- An instrument's painted polyurethane front has a spare round opening beside its lamps. This part fills it, keeps dust out and shows as a dark dot.
- Datum: the flat rear face around the opening, 17 mm across.
- The opening is 9 mm in diameter and runs 7 mm forward from that face. There it widens into a shallow conical recess in the cover's front.
- A circuit board lies 10 mm behind the datum. It is fitted later, so the part can go in from behind.
- A fingertip may push on it with 10 N. It is never taken out.
- It is used at room temperature and wiped with a damp cloth. The yearly number is 150.

The plug is a stepped pin, turned from black ABS rod. The colour goes right through, so it needs no paint, and ABS takes glue well. At 150 a year a lathe needs no tool of its own for it.

The shank is 8.9 mm across, which leaves 0.05 mm all round for glue in the 9 mm opening. It is 7 mm long, so its end lies level with the foot of the conical recess.

An 11 mm collar behind laps the opening by 1 mm all round. It sets the depth when the plug is pushed in from behind, and hides the glue. At 2 mm thick it stays 8 mm clear of the board.

A finger pushes the plug backwards, where only the glue holds it. The shank offers π × 8.9 × 7 = 196 mm², so 10 N shears the glue at about 0.05 MPa.

The model, in CadQuery:

```python
"""Port plug."""

import cadquery as cq

result = (
    cq.Workplane("XY", origin=(0, 0, -2))
    .circle(11 / 2)
    .extrude(2)
    .faces(">Z")
    .workplane()
    .circle(8.9 / 2)
    .extrude(7)
)
```
